The last shaft of a truck gearbox carries up to 12.8 kN m from a sliding clutch to the propeller shaft's flange, and runs in one pair of taper bearings, 65 mm bore and 56 mm long. Measured rearward from that pair's front face, a 3.5 mm washer of 65.1 mm bore lies in front of it; a gear floats round the shaft with a 68.5 mm bore from -36.7 to -3.7 mm and a 75 mm bore ahead of that, and must be kept from moving forward; the clutch (30-tooth spline, module 2, 25°, 34 mm long) slides from -109.7...-75.7 to -89.7...-55.7 mm; another shaft ends at -112.2 mm. Behind the bearings comes the flange's hub, with the same spline, from 56 to 125.3 mm, then an M48 x 2 nut 20 mm high; 1,500 shafts a year, in oil.

Torque sets the material: 42CrMo4, turned from bar, hobbed, hardened through and tempered, with a ground bearing seat.

Both splines are 64 mm outside. The hob needs room to run out, so each ends in a neck of 54.6 mm, just under the spline's root. The necks carry all the torque: 16 × 12.8 kN m / (π × 54.6³) = 400 MPa in shear. Square corners would add a sharp notch to that, so all four have 3 mm radii. Even so, 42CrMo4 of this size in its usual temper yields at 650 MPa, or 650 / √3 = 375 MPa in shear, and the necks would twist for good at full torque. So the drawing asks for 38 to 42 HRC at the necks' surface after tempering: the steel then yields at about 1,000 MPa, or 580 MPa in shear, 1.4 times the load.

With the clutch at its rear end, 24 mm of it still bears on full spline.

A 74 mm collar fits inside the gear's front bore and stops the gear from moving forward. Behind it, a 68 mm seat leaves the gear 0.5 mm of clearance. The step down to 65.02 mm takes the washer, so the nut clamps flange, bearings and washer against it in one stack.

CAD program (FreeCAD, mm):

```python
"""Output shaft: Z runs rearward from its front end, 110.2 mm ahead of the taper bearings' front face.

The _X stations are measured along the whole gearbox instead; there, that face lies at TAPER_X.
"""

import FreeCAD as App
import Part
from FreeCAD import Vector
from math import atan2, cos, degrees, hypot, pi, radians, sin, tan


def polar(radius, angle):
    return radius * cos(radians(angle)), radius * sin(radians(angle))


EDGE = 0.8
PRESSURE_ANGLE = 25
BACKLASH = 0.2
SPLINE_MODULE = 2
OUTPUT_SPLINE = 30
RUN_OUT = 19
OUTPUT_D = SPLINE_MODULE * (OUTPUT_SPLINE + 2)
DRIVE_X = (206, 238)
AUX_X, LOW_X = (518, 547), (605, 655)
DOG_ROOT = 74
RECESS = 17
END_PLAY = 0.2
FIT = 0.02
HUB_D = 65
TAPER = 56
CONE = 10
MAIN_X = (DRIVE_X[0] + 0.5, AUX_X[1] + CONE - RECESS + 6.5)
TAPER_X = LOW_X[1] + END_PLAY + 3.5
FLANGE_X = (TAPER_X + TAPER, 784, 794)


def section(outside, start=0):
    """Half section (r, z) of a turned piece from rows of (diameter, to), with its edges broken."""
    corners = [(0, 0)]
    begin = start
    for diameter, end in outside:
        corners += [(diameter / 2, begin - start), (diameter / 2, end - start)]
        begin = end
    corners.append((0, begin - start))

    points = [corners[0]]
    for a, b, c in zip(corners, corners[1:], corners[2:]):
        come, go = Vector(*b) - Vector(*a), Vector(*c) - Vector(*b)
        if come.cross(go).z > 0 and min(come.Length, go.Length) > 3 * EDGE:
            points += [tuple(Vector(*b) + step.normalize() * EDGE)[:2] for step in (come * -1, go)]
        else:
            points.append(b)
    return points + [corners[-1]]


def turned(points):
    outline = [Vector(r, 0, z) for r, z in points]
    face = Part.Face(Part.makePolygon(outline + outline[:1]))
    return face.revolve(Vector(0, 0, 0), Vector(0, 0, 1), 360)


def root_d(teeth, module=SPLINE_MODULE):
    return module * (teeth - 2.5)


def spline(points):
    curve = Part.BSplineCurve()
    curve.interpolate(points)
    return curve.toShape()


def tooth_gaps(teeth, module, start, end):
    """What the hob takes away: root fillets and involute flanks, with a tooth on +X."""
    r, slope, tip = module * teeth / 2, radians(PRESSURE_ANGLE), 0.2 * module
    half, deep = pi * module / 4 + BACKLASH / 2 / cos(slope), tip - 1.25 * module

    def generated(x, y, normal):
        reach = -y / tan(normal)
        across, up = polar(hypot(reach, r + y), degrees(atan2(reach, r + y) - (reach - x) / r))
        return Vector(across, up, start)

    across = half + deep * tan(slope) - tip / cos(slope)
    root = [generated(across + tip * cos(a), deep - tip * sin(a), a) for a in (pi / 2, 0.7, slope)]
    low = deep - tip * sin(slope)
    flank = root[-1:] + [generated(half + y * tan(slope), y, slope) for y in (low * 0.7, low * 0.35, 0, module / 2, 1.05 * module)]
    far_root = [Vector(p.x, -p.y, p.z) for p in reversed(root)]
    far_flank = [Vector(p.x, -p.y, p.z) for p in reversed(flank)]
    crest = Vector(r + 2 * module, 0, start)
    outline = Part.Wire([
        Part.Arc(*root).toShape(),
        spline(flank),
        Part.LineSegment(flank[-1], crest).toShape(),
        Part.LineSegment(crest, far_flank[0]).toShape(),
        spline(far_flank),
        Part.Arc(*far_root).toShape(),
        Part.LineSegment(far_root[-1], root[0]).toShape(),
    ])
    gap = Part.Face(outline).extrude(Vector(0, 0, end - start))
    gaps = [
        gap.rotated(Vector(0, 0, 0), Vector(0, 0, 1), (i + 0.5) * 360 / teeth)
        for i in range(teeth)
    ]
    return Part.makeCompound(gaps)


DOG_MINOR = DOG_ROOT + 1
LOW_SEAT = 68
LOW_RECESS = 27
LOW_HUB_X = LOW_X[0] - CONE
OUTPUT_NECK = root_d(OUTPUT_SPLINE) - 0.4  # carries the whole torque: 38 to 42 HRC at its surface after tempering
NECK_RADIUS = 3
COLLAR_X, OUTPUT_NUT = LOW_HUB_X + LOW_RECESS, (48, 2, 20)  # nut: thread, pitch, height
OUTPUT_X = (MAIN_X[1] + 2, FLANGE_X[1] + OUTPUT_NUT[2] + 4)
OUTPUT_SPLINES = ((MAIN_X[1] + 2, COLLAR_X - 7 - RUN_OUT), (FLANGE_X[0] - 1 + RUN_OUT, FLANGE_X[1] - 2))
OUTPUT_SECTION = section(
    [
        (OUTPUT_D, OUTPUT_SPLINES[0][1] - NECK_RADIUS),
        (OUTPUT_NECK, COLLAR_X - 4),
        (DOG_MINOR - 1, COLLAR_X),
        (LOW_SEAT, LOW_X[1] + END_PLAY),
        (HUB_D + FIT, FLANGE_X[0] - 1),
        (OUTPUT_NECK, OUTPUT_SPLINES[1][0] + NECK_RADIUS),
        (OUTPUT_D, OUTPUT_SPLINES[1][1]),
        (OUTPUT_NUT[0] - 3, FLANGE_X[1] + 3),
        (OUTPUT_NUT[0], OUTPUT_X[1]),
    ],
    start=OUTPUT_X[0],
)

shaft = turned(OUTPUT_SECTION)
neck_ends = [
    e for e in shaft.Edges
    if isinstance(e.Curve, Part.Circle) and abs(e.Curve.Radius - OUTPUT_NECK / 2) < 1e-4
]
shaft = shaft.makeFillet(NECK_RADIUS, neck_ends)
# Half a tooth round, so that the seam falls in a gap and leaves every tooth whole
shaft = shaft.rotated(Vector(0, 0, 0), Vector(0, 0, 1), 180 / OUTPUT_SPLINE)
for front, rear in OUTPUT_SPLINES:
    shaft = shaft.cut(tooth_gaps(OUTPUT_SPLINE, SPLINE_MODULE, front - OUTPUT_X[0], rear - OUTPUT_X[0]))

result = shaft
Part.show(result)
```
